One shaft carries a spin dryer's overhung rotor, its motor magnets and its encoder. Distances run rearward from the face against which the rotor's drive plate seats.

- Drive plate: bore 20, 18 thick, ahead of that face; 6 mm key, clamped by an M8 screw.
- Lip seal for 25: 2.3 to 9.3. Slinger ring for 25: 17.7 to 19.7.
- Bearing 6205: 23.7 to 38.7, fitted from the front.
- Magnet ring, bore 51: 64.7 to 91.7, bonded, fitted from the front.
- Bearing 6204: 122.7 to 136.7, fitted from the rear.
- Encoder disc and cam hub, bore 16: 156 to 174.4; 5 mm key, M12 nut and 2.5 washer behind.
- 2,600 rpm, 4.2 N m peak. Rotor weight 45 N, 105 mm ahead of the face; unbalance up to 290 N, 120 mm ahead.
- DI water at the front end. 150 a year.

The front end is wet and a seal's lip rubs on it, so I take 17-4PH, stainless and hard. At the keyed 20 mm end, the weight and the unbalance make about 40 N m, which is some 62 MPa before notch effects.

The diameters step down from the middle, so each part slides on from its own end. A 55 mm collar stops the magnet ring. Shoulders of 31 and 26 mm stop the two bearings. The seal's land is 24.95 mm, just under the 25.007 of the bearing seat, so the 6205 passes over it without scraping.

It is turned in two chuckings. Both journals and the seal land are then ground between centres, which makes them run true to each other. Relief grooves at the bearing shoulders let the wheel run out. In a plain hole a centre would bear only on the sharp rim, so both ends have a 60° cone for it: the M8 hole is countersunk to 11 mm, and the 3 mm rear hole to 6.5 mm. The centre's point reaches 5.6 mm into the rear end. A hole 4 mm deep, 4.9 with the drill's point, would stop it 0.7 mm short of its seat, so this one is 7 mm deep.

The front stub is 17.5 mm long, 0.5 short of the drive plate, so that the M8 screw clamps the plate and not the shaft's end.

CAD program (OpenSCAD, mm):

```openscad
// Shaft. z runs forward along its axis, from the rear face of the 1/2 in plate
// that it passes through. The drive plate seats at z = HUB_Z = 14.7, so what
// lies x behind that seat is at z = 14.7 - x.

$fn = 96;
eps = 0.01;

SLAB = 12.7;  // 1/2 in plate
PITCH = 1.25;  // of the M8 tapped hole
TAP_DRILL = 6.8;
DRILL_POINT = 118;
SHIELD_T = 10;
SHIELD_SPIGOT = 14;
STATOR_Z = -75;
REAR_BEARING_Z = -122;
// 6205 and 6204: bore, inner ring, outside, width
FRONT_BEARING = [25, 33.6, 52, 15];
REAR_BEARING = [20, 28.6, 47, 14];
FRONT_BEARING_Z = -SHIELD_T - SHIELD_SPIGOT;
K5 = 0.007;
SEAL_LAND = 24.95;
RELIEF = 0.6;
RELIEF_W = 2;
SHAFT_TAP = 20;
CENTRE_HOLE = [3, 7];  // deep enough for the grinding centre's point
CENTRE_ANGLE = 60;
CENTRE_SEATS = [11, 6.5];  // mouths of the centres' cones, front and rear
// lead-ins on the shaft: depth and length
BEARING_LEAD = [0.2, 0.75];
SEAL_LEAD = [0.5, 1.5];
END_CHAMFER = 1.1;
HUB_Z = SLAB + 2;
HUB_T = 12;
PILOT_H = 6;
STUB_D = 20;
// DIN 6885 A: width, length, depth in the shaft
DRIVE_KEY = [6, 14, 3.5];
CAM_KEY = [5, 12, 3];
DRIVE_KEY_Z = HUB_Z + 9;
CAM_KEY_Z = -150.5;
TAIL_D = 16;
TAIL_THREAD = 12;
TAIL_RELIEF = [9.5, 3];  // diameter, width
TAIL_END = -179;
DISC_Z = -141.3;
DISC_T = 0.91;
CAM_HUB_T = 8;
CAM_Z = DISC_Z - DISC_T - CAM_HUB_T;
CAM_T = 9.5;
NUT_SEAT = CAM_Z - CAM_T + 0.5;  // the shoulder stays inside the cam hub

FRAMELESS_MOTOR_STACK = 23;  // length of the lamination stack
FRAMELESS_MOTOR_BORE = 51;  // rotor's bore

end = HUB_Z + HUB_T + PILOT_H - 0.5;
collar = REAR_BEARING_Z + REAR_BEARING[3];

// The shaft's ground rounds: diameter, from, to.
rear = [REAR_BEARING[0] + K5, REAR_BEARING_Z - 1, collar - RELIEF_W];
front = [FRONT_BEARING[0] + K5, FRONT_BEARING_Z + RELIEF_W, FRONT_BEARING_Z + FRONT_BEARING[3] + 1];
seal = [SEAL_LAND, front[2], HUB_Z];

// The outline of a solid stepped round: each land is its diameters at the
// start and the end, and the height where it ends.
function steps(start, lands) = [
    [0, start],
    for (i = [0 : len(lands) - 1])
        each [
            [lands[i][0] / 2, i == 0 ? start : lands[i - 1][2]],
            [lands[i][1] / 2, lands[i][2]]
        ],
    [0, lands[len(lands) - 1][2]]
];

// A hole down from the origin that ends in the drill's point.
module blind(d, depth) {
    point = d / 2 / tan(DRILL_POINT / 2);
    rotate_extrude()
        polygon([[0, eps], [0, -depth - point], [d / 2, -depth], [d / 2, eps]]);
}

// A blind thread, drilled two pitches deeper.
module tap(d, depth) {
    blind(TAP_DRILL, depth + 2 * PITCH);
    translate([0, 0, -depth])
        cylinder(d = d, h = depth + eps);
}

// A cone down from the origin, in which a grinding centre runs.
module centre_seat(d) {
    slope = tan(CENTRE_ANGLE / 2);
    tip = d / 2 / slope;
    rotate_extrude()
        polygon([[0, eps], [0, -tip], [(tip + eps) * slope, eps]]);
}

// A slot with round ends, along the shaft on its +x side.
module key_seat(key, d, z) {
    wide = key[0];
    long = key[1];
    deep = key[2];
    translate([d / 2 - deep, 0, z])
        rotate([90, 0, 90])
            linear_extrude(d / 2 + deep)
                hull()
                    for (s = [-1, 1])
                        translate([0, s * (long - wide) / 2])
                            circle(d = wide);
}

module turned_shaft() {
    rear_lead = rear[0] - 2 * BEARING_LEAD[0];
    stub = STUB_D - 0.02;
    rotate_extrude()
        polygon(steps(TAIL_END, [
            [TAIL_THREAD - 2 * END_CHAMFER, TAIL_THREAD, TAIL_END + END_CHAMFER],
            [TAIL_THREAD, TAIL_THREAD, NUT_SEAT - TAIL_RELIEF[1]],
            [TAIL_RELIEF[0], TAIL_RELIEF[0], NUT_SEAT],
            [TAIL_D - 0.02, TAIL_D - 0.02, DISC_Z - RELIEF],
            [TAIL_D - RELIEF, TAIL_D - RELIEF, DISC_Z],  // relief at the shoulder
            [rear_lead, rear_lead, rear[1]],
            [rear_lead, rear[0], rear[1] + BEARING_LEAD[1]],
            [rear[0], rear[0], rear[2]],
            [REAR_BEARING[0] - RELIEF, REAR_BEARING[0] - RELIEF, collar],  // relief at the shoulder
            [26, 26, STATOR_Z - 5],
            [55, 55, STATOR_Z - 2],
            [FRAMELESS_MOTOR_BORE - 0.05, FRAMELESS_MOTOR_BORE - 0.05, STATOR_Z + FRAMELESS_MOTOR_STACK + 2],
            [31, 31, FRONT_BEARING_Z],
            [FRONT_BEARING[0] - RELIEF, FRONT_BEARING[0] - RELIEF, front[1]],  // relief at the shoulder
            [front[0], front[0], front[2]],
            [seal[0], seal[0], HUB_Z - SEAL_LEAD[1]],
            [seal[0], seal[0] - 2 * SEAL_LEAD[0], HUB_Z],  // for the seal's lip
            [stub, stub, end - END_CHAMFER],
            [stub, stub - 2 * END_CHAMFER, end]
        ]));
}

difference() {
    turned_shaft();
    key_seat(DRIVE_KEY, STUB_D, DRIVE_KEY_Z);
    key_seat(CAM_KEY, TAIL_D, CAM_KEY_Z);
    translate([0, 0, end]) {
        tap(8, SHAFT_TAP);
        centre_seat(CENTRE_SEATS[0]);
    }
    translate([0, 0, TAIL_END])
        rotate([180, 0, 0]) {
            blind(CENTRE_HOLE[0], CENTRE_HOLE[1]);
            centre_seat(CENTRE_SEATS[1]);
        }
}
```
